This part holds the rear end of a fixed steel tube, 19.05 mm outside and 17.05 mm inside, on the roll axis of a robot's forearm, and leads a 10 mm bundle of wires into it. The wires bend away sharply behind the tube and twist 175° each way as the forearm rolls. In front of the part, a pulley and its belt turn about the same axis: the belt's back runs at 30 mm radius and leaves straight downward to the motor's pulley, which is 42 mm across and 57 mm below the axis, and the spinning shaft ends 29 mm out from the housing's flat face, which can be tapped. A cover closes the space 73 mm out from that face. Plugs up to 14.6 mm across must pass. Apart from the pull of the wires there is no load. 400 a year, in a dry space.

Wires that twist over an edge for years need a smooth, rounded mouth, so I turn the guide from acetal, which is slippery and can't raise a metal burr. The passage is 16.65 mm wide, a little less than the tube's bore, so the tube's cut end lies 0.2 mm back from the wires. From there it flares on a 20 mm radius. That flare alone would turn only 40° before the end face cut it off, 26 mm wide, and the wires, which bend further, could rub on the corner left there. So a 5 mm radius rounds it on into the end face, which makes the mouth 31 mm wide and leaves a flat rim of 0.9 mm on the nose.

The tube is pressed 8 mm deep into a seat 0.08 mm under its size, and the step behind it sets its position. The passage starts with a 0.6 mm chamfer, which leaves the tube's inner edge bare, so that edge must be deburred before the tube is pressed in.

To clear the pulley, the guide stands on three 30 mm spacers, which puts it 1 mm behind the spinning shaft. The spacers are at 37 mm radius, outside the belt, at both sides and the top; a fourth, at the bottom, would hit the motor's pulley. The flange that reaches them is 86 mm across and 6 mm thick. With its 34 mm nose the part is 22 mm long and ends 52 mm from the housing, well inside the cover.

The part in build123d (millimetres):

```python
"""Roll guide. z = 0 is the flange's face on the spacers, 30 mm out from the housing's flat face; z points away from the housing and y up."""

import math
from collections import namedtuple
from build123d import *

STOCK = 2.5  # machining allowance on castings
LEAD = 0.6  # lead-in chamfer
PITCH = {3: 0.5, 4: 0.7, 5: 0.8, 6: 1, 8: 1.25, 10: 1.5, 12: 1.75, 14: 2, 16: 2}
CLEAR = {3: 3.4, 4: 4.5, 5: 5.5, 6: 6.6, 8: 9, 10: 11, 12: 13.5, 14: 15.5, 16: 18}
UP = (Align.CENTER, Align.CENTER, Align.MIN)
Flat = namedtuple("Flat", "name at x0 x1 y0 y1 stock r", defaults=(STOCK, 0))  # an open face or, with r, a pocket
Seat = namedtuple("Seat", "name at d depth rough fit", defaults=(0, False))  # a bore or spot face, opened from the diameter rough
Holes = namedtuple("Holes", "name at points d depth kind sink fine", defaults=("drill", None, 0))  # drill, blind, ream, tap, tap through, countersink; sink: a counterbore; fine: a fine pitch
Slot = namedtuple("Slot", "name at length width depth")  # round-ended, along x, in the floor of a seat
Back = namedtuple("Back", "name at inner outer stock")  # a ring faced on the back of a flange


def polar(r, angle):
    return r * math.cos(math.radians(angle)), r * math.sin(math.radians(angle))


SLEEVE_WALL = 1
SLEEVE_GRIP = 0.08
GUIDE_POSTS = [polar(37, a) for a in (0, 90, 180)]
ROLL_SLEEVE_D = 19.05
ROLL_GUIDE_T = 6
ROLL_GUIDE_SEAT = 8
ROLL_GUIDE_RIM = 5  # rounds the flare on into the end face, so that the wires meet no corner


def outline(points, at=Plane.XY):
    """A closed sketch through the points; a third number rounds that corner."""
    ends, edges = [], []
    for before, here, after in zip(points[-1:] + points[:-1], points, points[1:] + points[:1]):
        corner, r = Vector(here[:2]), here[2] if len(here) > 2 else 0
        a, b = (Vector(before[:2]) - corner).normalized(), (Vector(after[:2]) - corner).normalized()
        half = math.radians(a.get_angle(b)) / 2
        ends.append((corner + a * (r / math.tan(half)), corner + b * (r / math.tan(half))))
        if r:
            edges.append(Edge.make_three_point_arc(ends[-1][0], corner + (a + b).normalized() * (r / math.sin(half) - r), ends[-1][1]))
    edges += [Edge.make_line(start, end) for (_, start), (end, _) in zip(ends, ends[1:] + ends[:1])]
    with BuildSketch(at) as sketch:
        make_face(edges)
    return sketch.sketch


def slab(points, at, z0, z1, edge=0):
    """An outline extruded from z0 to z1 above the plane, with the edges at z1 rounded."""
    with BuildPart() as part:
        extrude(outline(points, at.offset(z0)), amount=z1 - z0, dir=at.z_dir)
        if edge:
            fillet(part.faces().sort_by(Axis(at.origin, at.z_dir * (z1 - z0)))[-1].edges(), edge)
    return part.part


def turned(profile, at=Plane.XY):
    """A profile of (radius, z) revolved about the plane's normal."""
    with BuildPart() as part:
        revolve(outline(profile, Plane(at.origin, at.x_dir, -at.y_dir)), axis=Axis(at.origin, at.z_dir))
    return part.part


def rod(d, z0, z1, at=Plane.XY, xy=(0, 0)):
    with BuildPart() as part:
        with Locations(Location(at) * Pos(*xy, min(z0, z1))):
            Cylinder(d / 2, abs(z1 - z0), align=UP)
    return part.part


def oblong(x0, x1, y0, y1, r):
    return [(x1, y1, r), (x0, y1, r), (x0, y0, r), (x1, y0, r)]


def pitch_of(holes):
    return holes.fine or PITCH[holes.d]


def tap_drill(holes):
    return round((holes.d - pitch_of(holes)) * 20) / 20


def hole_profile(holes):
    r, depth = holes.d / 2, holes.depth
    mouth = [(0, 0), (r, 0)]
    if holes.sink:
        mouth = [(0, 0), (holes.sink[0] / 2, 0), (holes.sink[0] / 2, -holes.sink[1]), (r, -holes.sink[1])]
    if holes.kind == "countersink":
        mouth = [(0, 0), (holes.sink[0] / 2, 0), (r, r - holes.sink[0] / 2)]
    if holes.kind == "tap":
        core, run_out = tap_drill(holes) / 2, depth + 2 * pitch_of(holes)
        return [*mouth, (r, -depth), (core, -depth), (core, -run_out), (0, -run_out - 0.6 * core)]
    if holes.kind == "ream":
        return [*mouth, (r, -depth - 1), (0, -depth - 1 - 0.6 * r)]
    return [*mouth, (r, -depth), (0, -depth - 0.6 * r * (holes.kind == "blind"))]


def cutters(cut):
    """The solids that a face, seat or group of holes takes away."""
    if isinstance(cut, Holes):
        tool = turned(hole_profile(cut))
        return [Location(cut.at) * Pos(x, y) * tool for x, y in cut.points]
    if isinstance(cut, Flat):
        return [rod(2 * cut.r, 0, cut.stock + 1, cut.at) if 2 * cut.r == cut.x1 - cut.x0 else slab(oblong(*cut[2:6], cut.r), cut.at, 0, cut.stock + 1)]
    if isinstance(cut, Slot):
        with BuildPart(mode=Mode.PRIVATE) as slot:
            with BuildSketch(cut.at):
                SlotOverall(cut.length, cut.width)
            extrude(amount=-cut.depth)
        return [slot.part]
    if isinstance(cut, Back):
        return [turned(oblong(cut.inner / 2, cut.outer / 2, 0, cut.stock + 1, 0), cut.at)]
    if cut.rough < 0:
        r = -cut.rough / 2
        return [turned([(r - LEAD, 0), (cut.d / 2, 0), (cut.d / 2, -cut.depth), (r, -cut.depth), (r, -LEAD)], cut.at)]
    mouth = [(cut.d / 2 + LEAD, 0), (cut.d / 2, -LEAD)] if cut.fit else [(cut.d / 2, 0)]
    return [turned([(0, 0), *mouth, (cut.d / 2, -cut.depth), (0, -cut.depth)], cut.at)]


def finished(blank, cuts):
    """A blank with its faces, then its seats, then its slots and holes."""
    with BuildPart() as part:
        add(blank)
        for kind in (Flat, Back, Seat, Slot, Holes):
            if tools := [tool for cut in cuts if isinstance(cut, kind) for tool in cutters(cut)]:
                add(tools, mode=Mode.SUBTRACT)
    return part.part


def stepped(steps, sign=1):
    """The contour of a shaft (or, with sign -1, a bore) from (diameter, from z, to z), with lead-ins on its outer corners; a cone joins two steps that stand apart."""
    points = []
    for k, (d, z0, z1) in enumerate(steps):
        r = d / 2
        free = [not 0 <= n < len(steps) or sign * (d - steps[n][0]) > 3 * LEAD and z in steps[n][1:] for n, z in ((k - 1, z0), (k + 1, z1))]
        points += [(r - sign * LEAD, z0), (r, z0 + LEAD)] if free[0] else [(r, z0)]
        points += [(r, z1 - LEAD), (r - sign * LEAD, z1)] if free[1] else [(r, z1)]
    return points


Round = namedtuple("Round", "outside inside cuts bell", defaults=((), (), 0))  # bell: the last step of the bore flares on this radius


def bell_mouth(piece):
    """Where the flare leaves the bore and where it meets the end face, before the rim is rounded, as (radius, z)."""
    d, z0, z1 = piece.inside[-1]
    throat = z0 + 2 * LEAD
    return (d / 2, throat), (d / 2 + piece.bell - math.sqrt(piece.bell**2 - (z1 - throat) ** 2), z1)


def guide(outside, sleeve_d, fit, seat_end, bell, cuts=()):
    """A bush with a seat for the sleeve up to seat_end, and a bell mouth beyond it."""
    return Round(outside, [(sleeve_d + fit, outside[0][1], seat_end), (sleeve_d - 2 * SLEEVE_WALL - 0.4, seat_end, outside[-1][2])], cuts, bell)


ROLL_GUIDE = guide([(86, 0, ROLL_GUIDE_T), (34, ROLL_GUIDE_T, 22)], ROLL_SLEEVE_D, -SLEEVE_GRIP, ROLL_GUIDE_SEAT, 20,
                   [Holes("screw holes", Plane.XY.offset(ROLL_GUIDE_T), GUIDE_POSTS, CLEAR[4], ROLL_GUIDE_T)])
piece = ROLL_GUIDE

outside = stepped(piece.outside)
inside = stepped(piece.inside, -1) if piece.inside else [(0, outside[0][1]), (0, outside[-1][1])]
with BuildPart() as part:
    add(turned(outside + inside[::-1]))
    if piece.bell:
        throat, mouth = bell_mouth(piece)
        with BuildSketch(Plane.XZ):
            with BuildLine():
                TangentArc(throat, mouth, tangent=(0, 1))
                Polyline(mouth, (0, mouth[1]), (0, throat[1]), throat)
            make_face()
        revolve(axis=Axis.Z, mode=Mode.SUBTRACT)
        fillet(part.faces().sort_by(Axis.Z)[-1].edges().sort_by(SortBy.LENGTH)[0], ROLL_GUIDE_RIM)  # the end face's inner edge

result = finished(part.part, piece.cuts)
```
